The lower half of a folding quadcopter arm houses its hinge detent, leg pivot and motor driver. Datum: motor axis at ground level; x outward, y toward the nose, z up, in mm.

- Upper half: joint at z 35.5; screw bosses end at (0, ±7, 31.5) and (−48.8, −0.5, 35.5). Its ribs keep the leg's pin down at (5.0, ±7.1, 30.95) and the driver at z 40.1.
- Hinge at (−59.4, −6.8): fixed spigot, 9.8 outside, 4.5 bore, z 26.2 to 28.8. A pivot screw enters from z 24.2.
- Detent cam: 9.7 round, ears 2.0 wide reaching ±5.6 in y. It turns with the arm and lifts to z 33.7, with 0.5 kept free above. Its 6.0 spring pushes 18 N against z 38.3.
- Leg, of ABS, running dry: 2.0 x 16 pin at x 5.1, z 29.9. The knuckle, 2.6 in radius and 2.6 wide, folds 90° inward, slides 0.5 and has click grooves 0.5 deep, 2.0 to 4.5 from the pin's axis. The knuckle runs straight out, up to z 32.5, to the leg's bar, which stands outside x 9.5. Below the knuckle a loop, also 2.6 wide, joins the bar again; folded, the loop reaches in to x −20.3 and up to z 33.8. Spring: 4.0 diameter, 5.2 long, 11.5 N.
- Driver: 26 x 13 x 1, on edge at x −31, y 2.1 to 3.1, z 27 to 40; needs air.
- Lamp: 12.6 long, 3.4 deep, x −31.7, tail side, z 25.5 to 31.
- Thrust 2.5 N; 50,000 a year.

Most of what this piece holds drops in from above, so it is an open channel of ABS, injection moulded with 1.2 mm walls and parted at z 35.5.

Its root is a cup that runs on the spigot with 0.2 to 0.3 mm of play. Two slots in the cup take the cam's ears, and its roof takes the 18 N spring. A 3.9 mm post runs down through spring, cam and spigot. The pivot screw enters its end, so the spring's thrust closes on itself through the screw.

The leg's pin lies in troughs that open upward. A slot lets the knuckle and its loop fold inward, and a 0.4 mm nub beside it clicks into the grooves. Its flanks are only about 30 degrees steep, because ABS runs dry on ABS here.

Guides hold the driver on edge beside a 12 x 1.6 mm air slot. A notch in the side takes the lamp. Counterbored wells meet the upper half's bosses.

CAD program (build123d, mm):

```python
"""Rear right undercover."""

from collections import namedtuple
from functools import cache
from math import acos, atan2, cos, hypot, pi, radians, sin, tan
from build123d import *

WALL, RIB, DRAFT, PIN_DRAFT = 1.2, 1.0, 1.0, 0.6
PLAY, LEAD_IN = 0.1, 0.4
COVE = 0.6
GATE_SINK = 0.45  # a gate on a face that passes close to another piece lies this far back
SHUT_OFF = 3.0  # the lean of an edge along which one half of the mould shuts on the other
CLEAR_D = 1.9
WELL_D = 3.7
WELL_FLOOR = 1.0
ARM_SOLE = 25.5
ARM_SEAM = 35.5
EAR_T = 2.0
Arm = namedtuple("Arm", "name motor heading pivot fold top root_sole lamp screw front_bend rear_bend")
REAR = Arm("rear", (96, 74), 3.2, (-59.4, 6.8), -1, 45.0, ARM_SOLE + 1, 1, -48.8, (-44, 24.5, 30), (-49.8, 8, -2.5))
BEAM_HALF = 5.5
POD_R = 11.2
POD_FLAT = 9.5
EYE_R = 7.0
ROOT_STEP = -45.5
NECK = (-13.3, 12.5, -7)
POD_SCREW_Y = 7.0
POD_WELL_TOP = 31.5
LAMP_X, LAMP_LENGTH, LAMP_TOP, LAMP_DEPTH = -31.7, 12.6, 31.0, 3.4
ESC_X, ESC_Y, ESC_Z, ESC_SIZE = -31.0, 3.1, 33.5, (26.0, 13.0, 1.0)
SPIGOT_TOP = 28.8
CAM_D, CAM_EAR, CAM_EAR_WIDTH, CAM_HEIGHT, CAM_FLOOR, CAM_LIFT = 9.7, 5.6, 2.0, 3.6, 1.3, 1.3  # it rises 0.8 at work, which leaves 0.5 for the gate on its rim
RAMP = 12
OVERRUN = 6
POST_D = 3.9
PIVOT_SCREW_D = 2.0
SPRING_D = 6.0
SPRING_FITTED = 7.7
CAM_Z = SPIGOT_TOP + OVERRUN / RAMP
SPRING_Z = CAM_Z + CAM_FLOOR
LEG_PIN = (5.1, 29.9)
LEG_PIN_D = 2.0
LEG_PIN_LENGTH = 16
KNUCKLE_R = 2.6
KEEPER_Y = 7.1
LEG_SPRING_D = 4.0
LEG_SPRING_FITTED = 5.2
NUB, NUB_IN, NUB_OUT, NUB_TIP, NUB_RAMP = 0.4, 2.2, 4.4, 14, 27  # the knuckle clicks dry over its 30 degree flanks, down and folded, at 3 N on the foot
LEG_SHIFT = NUB + PLAY
LOOP_HALF = 1.3
LOOP_FOOT = 4.5


def moved_in(points, insets):
    """The corners of an anticlockwise polygon, each drawn in by its inset."""
    out = []
    for k, (p, inset) in enumerate(zip(points, insets)):
        here = Vector(*p[:2])
        before, after = (here - Vector(*points[k - 1][:2])).normalized(), (Vector(*points[(k + 1) % len(points)][:2]) - here).normalized()
        out.append(here + Vector(0, 0, 1).cross(before + after) * (inset / (1 + before.dot(after))))
    return out


def joined(arcs):
    """A closed wire through corners (one point) and arcs (three), with straight runs between."""
    edges = []
    for arc, following in zip(arcs, arcs[1:] + arcs[:1]):
        edges += [Edge.make_three_point_arc(*arc)] if len(arc) == 3 else []
        edges.append(Edge.make_line(arc[-1], following[0]))
    return Wire(edges)


def corners(points):
    """A polygon of (x, y) or (x, y, corner radius)."""
    if sum(a[0] * b[1] - a[1] * b[0] for a, b in zip(points, points[1:] + points[:1])) < 0:
        points = points[::-1]

    def wire(inset):
        spots, arcs = moved_in(points, [inset] * len(points)), []
        for k, (p, here) in enumerate(zip(points, spots)):
            back, on = (spots[k - 1] - here).normalized(), (spots[(k + 1) % len(spots)] - here).normalized()
            if len(p) == 2:
                arcs.append([here])
                continue
            radius, half = max(p[2] + (inset if back.cross(on).Z > 0 else -inset), 0.3), acos(back.dot(on)) / 2
            arcs.append([here + back * (radius / tan(half)), here + (back + on).normalized() * (radius / sin(half) - radius), here + on * (radius / tan(half))])
        return joined(arcs)
    return wire


def belt(circles):
    """The line that runs anticlockwise round circles (x, y, radius); a negative radius is a hollow."""
    def wire(inset):
        rounds, ways, arcs = [(x, y, r - inset) for x, y, r in circles], [], []
        for (x0, y0, r0), (x1, y1, r1) in zip(rounds, rounds[1:] + rounds[:1]):
            ways.append(atan2(y1 - y0, x1 - x0) - acos((r0 - r1) / hypot(x1 - x0, y1 - y0)))
        for k, (x, y, r) in enumerate(rounds):
            sweep = (ways[k] - ways[k - 1]) % (2 * pi) - (2 * pi if r < 0 else 0)
            arcs.append([Vector(x + r * cos(a), y + r * sin(a)) for a in (ways[k - 1], ways[k - 1] + sweep / 2, ways[k])])
        return joined(arcs)
    return wire


def rect(x0, y0, x1, y1, *radius):
    return corners([(x, y, *radius) for x, y in ((x0, y0), (x1, y0), (x1, y1), (x0, y1))])


def oblong(x, y, width, length, *radius):
    return rect(x - width / 2, y - length / 2, x + width / 2, y + length / 2, *radius)


def disc(x, y, d):
    return lambda inset: Wire.make_circle(d / 2 - inset, Plane((x, y, 0)))


def discs(points, d):
    return [disc(x, y, d) for x, y in points]


def tapered(outline, z0, z1, inset=0.0, draft=DRAFT):
    return Solid.make_loft([outline(inset).moved(Pos(0, 0, z0)), outline(inset + abs(z1 - z0) * tan(radians(draft))).moved(Pos(0, 0, z1))], True)


def pad(outlines, z0, z1, inset=0.0, draft=DRAFT, within=None, mode=Mode.ADD):
    solids = [tapered(o, z0, z1, inset, draft) for o in (outlines if isinstance(outlines, list) else [outlines])]
    add([s for solid in solids for s in (solid & within).solids()] if within else solids, mode=mode)


def pocket(outlines, z0, z1, inset=0.0, draft=DRAFT):
    pad(outlines, z0, z1, inset, draft, mode=Mode.SUBTRACT)


def keep(outline, z0, z1, inset=0.0, draft=DRAFT):
    pad(outline, z0, z1, inset, draft, mode=Mode.INTERSECT)


def holes(points, d, z0, z1):
    pocket(discs(points, d), z0, z1, draft=0)


def screw_wells(points, mouth, top, within=None):
    """Counterbored bosses that rise from a wall at mouth; the other piece's boss lands on top."""
    pad(discs(points, WELL_D + 2 * RIB), top, mouth + 0.5, draft=-PIN_DRAFT, within=within)
    pocket(discs(points, WELL_D), top - WELL_FLOOR, mouth - 1, draft=-PIN_DRAFT)
    holes(points, CLEAR_D, top - 2, top + 1)


def lead_in(x, y, d, z, way, size=LEAD_IN):
    """The cone that chamfers a bore's mouth at z; way: 1 if the bore runs up from there."""
    return tapered(disc(x, y, d + 2 * size + 0.2), z - way * 0.1, z + way * (size + 0.1), draft=45)


def inside_corners(part):
    """The edges along which two faces meet in a sharp hollow."""
    first, found = {}, []
    for face in part.faces():
        for edge in face.edges():
            other, spot = first.setdefault(edge, face), edge.position_at(0.5)
            if other is not face and other.normal_at(spot).cross(face.normal_at(spot)).dot(edge.tangent_at(0.5)) > 0.5:
                found.append(edge)
    return ShapeList(found)


def at_level(z):
    """Picks the edges that lie flat at that height."""
    return lambda edge: all(abs(edge.position_at(t).Z - z) < 0.01 for t in (0, 0.5, 1))


def cove(builder, radius, where=lambda edge: True):
    """Rounds the inside corners that the piece has so far, or those of them that where picks."""
    fillet(inside_corners(builder.part).filter_by(where), radius)


def helical(r0, r1, middle, tip, ramp, z_tip, z_root):
    """A tooth or groove round the z axis, tip degrees wide at z_tip; each of its radial flanks runs out by ramp degrees a mm."""
    def face(z):
        half = radians(tip / 2 + ramp * abs(z - z_tip))
        return Wire.make_polygon([(r, s * r * tan(half), z) for r, s in ((r0, -1), (r1, -1), (r1, 1), (r0, 1))])
    return Solid.make_loft([face(z_tip), face(z_root)], True).rotate(Axis.Z, middle)


def mirrored(part, plane):
    with BuildPart() as other:
        mirror(part, about=plane)
    return other.part


def arm_outline(arm):
    x, y, r = NECK
    return belt([(0, 0, POD_R), (x, y, r), arm.rear_bend, (*arm.pivot, EYE_R), arm.front_bend, (x, -y, r)])


def pod_flat(inset):
    return rect(-90, -30, POD_FLAT, 30)(inset)


def along_y(outline, y0, y1, inset=0.0, draft=0.0):
    """A prism of an outline drawn in x and z."""
    return tapered(outline, -y0, -y1, inset, draft).moved(Rot(90, 0, 0))


@cache
def arm_under_body(arm, inset=0.0):
    x, z = LEG_PIN
    with BuildPart() as skin:
        pad(arm_outline(arm), ARM_SEAM + inset, ARM_SOLE + inset, inset)
        keep(pod_flat, ARM_SEAM + inset, ARM_SOLE - 1, inset)
        add(along_y(corners([(-90, ARM_SOLE - 0.05), (POD_FLAT - 0.05, ARM_SOLE - 0.05, z - ARM_SOLE), (POD_FLAT + 0.4, 50), (-90, 50)]), -30, 30, inset), mode=Mode.INTERSECT)
        if arm.root_sole > ARM_SOLE:
            pocket(rect(-90, -30, ROOT_STEP + inset, 30), ARM_SOLE - 1, arm.root_sole + inset)
    return skin.part


def ledge(arm):
    """The top of the hull's jaw or ear that the arm stands on."""
    return arm.root_sole - 0.3


def post_end(arm):
    return ledge(arm) - EAR_T


def pod_screws():
    return [(0, POD_SCREW_Y), (0, -POD_SCREW_Y)]


def beam_screw(arm):
    return (arm.screw, 0.5)


def cam_outlines(x=0.0, y=0.0):
    """The cam's round, and the two ears that make it turn with the arm."""
    return [disc(x, y, CAM_D), oblong(x, y, CAM_EAR_WIDTH, 2 * CAM_EAR)]


def loop_slot():
    return tapered(rect(LEG_PIN[0] - LEG_PIN[1] + LOOP_FOOT - 0.5, -LOOP_HALF, 15, LOOP_HALF + LEG_SHIFT, 1), ARM_SOLE - 1, ARM_SEAM + 1, draft=-PIN_DRAFT)


def loop_mouth():
    """Behind the leg's bar the slot widens upward through the pod's end wall."""
    return tapered(rect(POD_FLAT - WALL - 0.4, -LOOP_HALF, POD_FLAT, LOOP_HALF + LEG_SHIFT), ARM_SOLE + WALL, ARM_SEAM + 1, draft=-SHUT_OFF)


def leg_nub():
    """Under the pin, on the side of the slot that the spring presses the knuckle against."""
    return helical(NUB_IN, NUB_OUT, -90, NUB_TIP, NUB_RAMP, LOOP_HALF - NUB, LOOP_HALF + 0.2).moved(Pos(LEG_PIN[0], 0, LEG_PIN[1]) * Rot(90, 0, 0))


def cradle(d, y0, y1):
    """A trough along the leg's pin, open upward."""
    (x, z), r = LEG_PIN, d / 2
    return along_y(corners([(x - r, z - r, r - 0.01), (x + r, z - r, r - 0.01), (x + r + 0.1, ARM_SEAM + 1), (x - r - 0.1, ARM_SEAM + 1)]), y0, y1)


def lamp_notch(arm):
    return tapered(oblong(LAMP_X, arm.lamp * BEAM_HALF, LAMP_LENGTH + 0.1, 2 * LAMP_DEPTH + 0.1), LAMP_TOP, ARM_SOLE - 1, draft=-PIN_DRAFT)


@cache
def arm_under(arm):
    inside, (x, z), chamber = arm_under_body(arm, WALL / 2), LEG_PIN, CAM_Z + CAM_HEIGHT + CAM_LIFT
    (length, height, thick), reach = ESC_SIZE, (LEG_PIN_LENGTH + LEG_SHIFT + PLAY) / 2
    with BuildPart() as under:
        add(arm_under_body(arm))
        add(arm_under_body(arm, WALL), mode=Mode.SUBTRACT)
        cove(under, COVE, lambda edge: edge.center().X > ROOT_STEP + 2 * WALL)
        if arm.root_sole > ARM_SOLE:
            cove(under, COVE, at_level(arm.root_sole + WALL))
        # the cup that runs on the hull's spigot, and holds cam and spring
        pad(disc(*arm.pivot, 2 * EYE_R - 1.4), arm.root_sole + 0.5, chamber + WALL, draft=PIN_DRAFT)
        pad(cam_outlines(*arm.pivot)[1], arm.root_sole + 0.5, chamber + WALL, -WALL - 2 * PLAY, PIN_DRAFT, within=inside)
        pad(disc(*arm.pivot, SPRING_D + 2.8), chamber, SPRING_Z + SPRING_FITTED + WALL)
        pocket(cam_outlines(*arm.pivot), chamber, ARM_SOLE - 1, -PLAY, -PIN_DRAFT)
        pocket(disc(*arm.pivot, SPRING_D + 0.3), SPRING_Z + SPRING_FITTED, chamber - 0.5, draft=-DRAFT)
        add(lead_in(*arm.pivot, CAM_D + 3 * PLAY, arm.root_sole, 1), mode=Mode.SUBTRACT)
        # a post through spring, cam and spigot, which keeps the arm upright until its pivot screw draws it down
        pad(disc(*arm.pivot, POST_D), post_end(arm), SPRING_Z + SPRING_FITTED + 0.3, draft=-PIN_DRAFT)
        holes([arm.pivot], 0.8 * PIVOT_SCREW_D, post_end(arm), post_end(arm) + 6.1)
        # screw wells, guides of the driver board and the cradle of the leg's pin
        pad([oblong(0, y * 1.25, 4.4, 4) for _, y in pod_screws()], POD_WELL_TOP - 0.5, ARM_SOLE + 0.5, draft=-PIN_DRAFT, within=inside)
        screw_wells(pod_screws(), ARM_SOLE, POD_WELL_TOP)
        screw_wells([beam_screw(arm)], arm.root_sole, ARM_SEAM)
        guides = [oblong(ESC_X + along, -arm.lamp * (ESC_Y + 0.3), wide, 5) for along, wide in ((-length / 2, 2.2), (length / 2 + 0.7, RIB))]
        pad(guides, ESC_Z, ARM_SOLE + 0.5, draft=-PIN_DRAFT, within=inside)
        pad(oblong(ESC_X + 9, 0, 3.6, 2 * BEAM_HALF), ESC_Z - height / 2 + 0.7, ARM_SOLE + 0.5, draft=-PIN_DRAFT, within=inside)  # a sill that ties the leg slot's end
        pocket(oblong(ESC_X, -arm.lamp * (ESC_Y - thick / 2), length + 0.15, thick + 0.15), ESC_Z - height / 2, ARM_SEAM, draft=-PIN_DRAFT)
        saddles = [rect(x - KNUCKLE_R, y - WALL / 2, POD_FLAT, y + WALL / 2) for y in (-KEEPER_Y, -LOOP_HALF - WALL / 2, KEEPER_Y)]
        pad(saddles, z + LEG_SPRING_D / 2, ARM_SOLE + 0.5, draft=-PIN_DRAFT, within=inside)
        pad(rect(x - KNUCKLE_R + 0.3, -KEEPER_Y, x - KNUCKLE_R + 0.3 + RIB, -LOOP_HALF - 0.5), z + LEG_PIN_D / 2, ARM_SOLE + 0.5, draft=-PIN_DRAFT)  # it backs the saddle against the spring
        add(cradle(LEG_PIN_D + PLAY, -reach, reach), mode=Mode.SUBTRACT)
        add(cradle(LEG_SPRING_D + 2 * PLAY, 0, LOOP_HALF + LEG_SPRING_FITTED), mode=Mode.SUBTRACT)
        pocket(oblong(ESC_X - 3.5, 0, 12, 1.6, 0.7), ARM_SOLE - 1, ARM_SOLE + 2, draft=0)  # air for the driver
        pocket(oblong(arm.pivot[0] - EYE_R, arm.pivot[1], 2 * GATE_SINK, 2 * EYE_R), ARM_SEAM, ARM_SOLE - 1, draft=-PIN_DRAFT)  # a flat for the gate, toward the hull
        # the slot that the leg's loop folds into, and the lamp's notch
        add([loop_slot(), loop_mouth(), lamp_notch(arm)], mode=Mode.SUBTRACT)
        add(leg_nub() & arm_under_body(arm))
    return under.part


@cache
def make_rear_right_undercover():
    return mirrored(arm_under(REAR), Plane.XZ)


result = make_rear_right_undercover()
```
